- Holds a rinse tube upright where it passes through the floor of a wafer grinder's basin, and closes the hole round it.
- Tube: stainless steel, Ø6 mm with a 1 mm wall, vertical. Above the floor it bends over, and its tip hangs 232 mm to the side.
- Datum: where the tube's axis meets the floor's underside. The floor is 2 mm stainless sheet, falling 1 in 48.
- Water can rise to 15 mm above the datum before a switch shuts it off.
- Below the floor, a frame tube's face stands 10 mm in front of the axis and a post 13 mm to the right. A hose union begins 16.6 mm down.
- Meets deionised water and silicon slurry at 20 to 25 °C. Nothing may drip through.
- One per machine, so 25 a year.

The tube's tip is 232 mm out to the side, and the 2 mm sheet alone would hold it over only a third of its diameter. This boss grips it over 20 mm.

It is a plain Ø18 cylinder with a Ø6.2 hole through it. The radius of 9 mm leaves 1 mm to the frame tube in front, so it could hardly be thicker below the floor. It reaches 1.6 mm under the sheet, enough for a weld, and stays clear of the hose union. Its top stands 18.4 mm above the datum, 3 mm over the highest water level, so the upper end of the joint with the tube stays out of standing water.

Tube and floor are stainless, so the boss is 304 too and can be welded to both, which closes the hole without a seal. It is turned and drilled on the bar, parted off with 0.5 mm chamfers, and passivated after welding. Such tube may be 0.1 mm over size and wouldn't enter a Ø6 hole, so the hole is 6.2 mm. That leaves a gap of 0.1 mm round a Ø6 tube, which the weld bridges.

The model, in build123d:

```python
"""Rinse boss. Its lower end is z = 0, 1.6 mm below the datum."""

from build123d import *

EDGE = 0.5
RINSE_D = 6
RINSE_BOSS_D = 18
RINSE_BOSS_H = 20
PX = (1, 0, 0)
PZ = (0, 0, 1)
CUT = Mode.SUBTRACT


def mid(pair):
    return (pair[0] + pair[1]) / 2


def long(pair):
    return pair[1] - pair[0]


def facing(way, at):
    """A place whose z points along way; on an upright face its y points up."""
    across = Vector(PZ).cross(Vector(way))
    return Plane(origin=at, x_dir=across if across.length > 1e-6 else PX, z_dir=way).location


DATUM = Location()


def rod(d, z, at=(0, 0, 0), way=PZ, mode=Mode.ADD):
    """A cylinder between the limits z, measured from at along way."""
    with Locations(facing(way, at) * Pos(0, 0, mid(z))):
        Cylinder(d / 2, abs(long(z)), mode=mode)


def bore(d, z, at=(0, 0, 0), way=PZ):
    rod(d, z, at, way, CUT)


def outline(plane, corners):
    """A sketch through corners (u, v) or (u, v, radius)."""
    if sum(a[0] * b[1] - b[0] * a[1] for a, b in zip(corners, [*corners[1:], corners[0]])) < 0:
        corners = corners[::-1]
    with BuildSketch(plane) as sketch:
        Polygon(*(corner[:2] for corner in corners), align=None)
        for u, v, radius in (corner for corner in corners if len(corner) == 3):
            fillet(sketch.vertices().sort_by_distance((u, v, 0))[0], radius)
    return sketch.sketch


def lathe(profile, datum=DATUM, mode=Mode.ADD):
    """A profile of (diameter, z), revolved about z."""
    sketch = outline(Plane(datum * Plane.XZ.location), [(d / 2, *rest) for d, *rest in profile])
    revolve(sketch, Axis(datum.position, Plane(datum).z_dir), mode=mode)


def chamfered(profile, size=EDGE):
    """A profile of (diameter, z) with its square outside corners broken, where both faces have room for it."""
    points = [Vector(d / 2, z) for d, z, *_ in profile]
    sense = sum(a.cross(b).Z for a, b in zip(points, [*points[1:], points[0]]))
    corners = []
    for k, point in enumerate(points):
        legs = (points[k - 1] - point, points[(k + 1) % len(points)] - point)
        outside = abs(legs[0].dot(legs[1])) < 1e-6 and legs[1].cross(legs[0]).Z * sense > 0
        if size and outside and point.X and len(profile[k]) == 2 and min(leg.length for leg in legs) > 2.5 * size:
            corners += [(2 * end.X, end.Y) for end in (point + leg.normalized() * size for leg in legs)]
        else:
            corners.append(profile[k])
    return corners


def steps(inside, start, *lands, edge=0):
    """A turned piece with a through bore (0: none): from z = start, each land (diameter, z) runs to its z."""
    profile, z = [(inside, start)], start
    for d, end in lands:
        profile += [(d, z), (d, end)]
        z = end
    lathe(chamfered([*profile, (inside, z)], edge))


def ring(outside, inside, z, edge=0):
    steps(inside, z[0], (outside, z[1]), edge=edge)


# Steadies the tube on the basin's floor
with BuildPart() as part:
    ring(RINSE_BOSS_D, 0, (0, RINSE_BOSS_H), EDGE)
    bore(RINSE_D + 0.2, (0, RINSE_BOSS_H))  # passes a tube that is 0.1 over size

result = part.part
```
